- Stub axle for a drone's main wheel, which stands outboard of its leg.
- Datum: the middle of the leg, on the wheel's axis, outboard positive.
- Leg: 40 mm thick (−20 to +20), with a 17 mm reamed bore that has a 0.5 mm chamfer.
- Wheel: two 6002 bearings (15 × 32 × 9, inner ring 20.4 mm outside) with a spacer between, filling 64 to 128 mm. The wheel's middle is at 96 mm.
- At each end a large washer under an M6 × 12 screw clamps the stack: one on the leg, one on the bearing.
- Worst landing: an estimated 3,320 N upward at the wheel's middle.
- Wet grass and mud.
- 24 a year.

The wheel's load acts 76 mm outside the leg's face, so the axle bends with 3,320 × 0.076 = 252 N m just there. That calls for steel. I turn it from quenched and tempered 42CrMo4 in two set-ups, grind the bearings' end and zinc plate it.

In the leg it is 16.98 mm, with a modulus of 481 mm³ and 525 MPa. At the bearings' 15 mm it would see 760 MPa, about the steel's yield. Out at the bearings' shoulder the moment is down to 106 N m, and 15 mm is enough, at 320 MPa.

Between them a 20 mm collar runs from 20 to 64 mm. One face seats on the leg and the other on the inner ring, just under its 20.4 mm. The shoulder at the leg has a 0.4 mm radius, which fits inside the bore's chamfer. Both ends stop 0.5 mm short, so the washers clamp leg and bearings and not the axle. Each end is tapped M6, 14 mm deep.

The bearings' end is drawn at 14.975 mm, to leave room for the zinc. At a plain 15.00 mm, 5 to 8 µm of zinc a side would bring it to 15.010 to 15.016 mm. The inner rings are bored 14.992 to 15.000 mm, so the wheel wouldn't slide on. That end must measure 14.983 to 14.994 mm (g6) over the zinc, so it is 14.973 to 14.978 mm before plating. Those 5 µm are why it is ground. The rings then have up to 17 µm of play, or at worst 2 µm of interference, which a light push overcomes. In the leg, the 0.02 mm of play leaves room for the plating.

The model, in build123d:

```python
"""Axle."""

import math
from build123d import *

PITCH = {2.5: 0.45, 3: 0.5, 4: 0.7, 5: 0.8, 6: 1, 8: 1.25}  # ISO metric coarse
GEAR_Y = 640
HUB_W = 64
WHEEL_Y = 736
ARM_T = 40
MAIN_BEARING = (15, 32, 9, 20.4)
AXLE_COLLAR_D = 20
AXLE_TIP = 0.8
AXLE_PLAY = 0.02
AXLE_SEAT_PLAY = 0.025  # the bearings' end is ground to 14.973-14.978 before plating, and is g6 over the zinc
AXLE_THREAD_L = 14
AXLE_ROOT_D, AXLE_ROOT_R = 17, 0.4  # the end that sits in the arm, and the radius at its shoulder


def turned(profile):
    """A solid of revolution about Z from (radius, z) points."""
    with BuildPart() as part:
        with BuildSketch(Plane.XZ):
            Polygon(*profile, align=None)
        revolve(axis=Axis.Z)
    return part.part


def tap_drill(d):
    return round((d - PITCH[d]) * 20 + 0.01) / 20


def tapped(d, depth):
    """A blind tapped hole down from z = 0, with its tapping drill's point."""
    r, floor = tap_drill(d) / 2, -depth - 2 * PITCH[d]
    return turned([(0, 0), (d / 2, 0), (d / 2, -depth), (r, -depth), (r, floor), (0, floor - r * math.tan(math.radians(31)))])


def bore_edges(part, d):
    return [edge for edge in part.edges().filter_by(GeomType.CIRCLE) if abs(edge.radius - d / 2) < 0.001 and edge.is_closed]


HUB_Z = WHEEL_Y - GEAR_Y
AXLE_Z = -ARM_T / 2 + 0.5, ARM_T / 2, HUB_Z - HUB_W / 2, HUB_Z + HUB_W / 2 - 0.5  # end, collar's two faces, end

r, slim = (MAIN_BEARING[0] - AXLE_SEAT_PLAY) / 2, (AXLE_ROOT_D - AXLE_PLAY) / 2
a, b, c, d = AXLE_Z
with BuildPart() as part:
    add(turned([(0, a), (slim - AXLE_TIP, a), (slim, a + AXLE_TIP), (slim, b), (AXLE_COLLAR_D / 2, b), (AXLE_COLLAR_D / 2, c), (r, c), (r, d - AXLE_TIP), (r - AXLE_TIP, d), (0, d)]))
    fillet(max(bore_edges(part, 2 * slim), key=lambda edge: edge.center().Z), AXLE_ROOT_R)
    with Locations(Pos(0, 0, d), Pos(0, 0, a) * Rot(180, 0, 0)):
        add(tapped(6, AXLE_THREAD_L), mode=Mode.SUBTRACT)

result = part.part
```
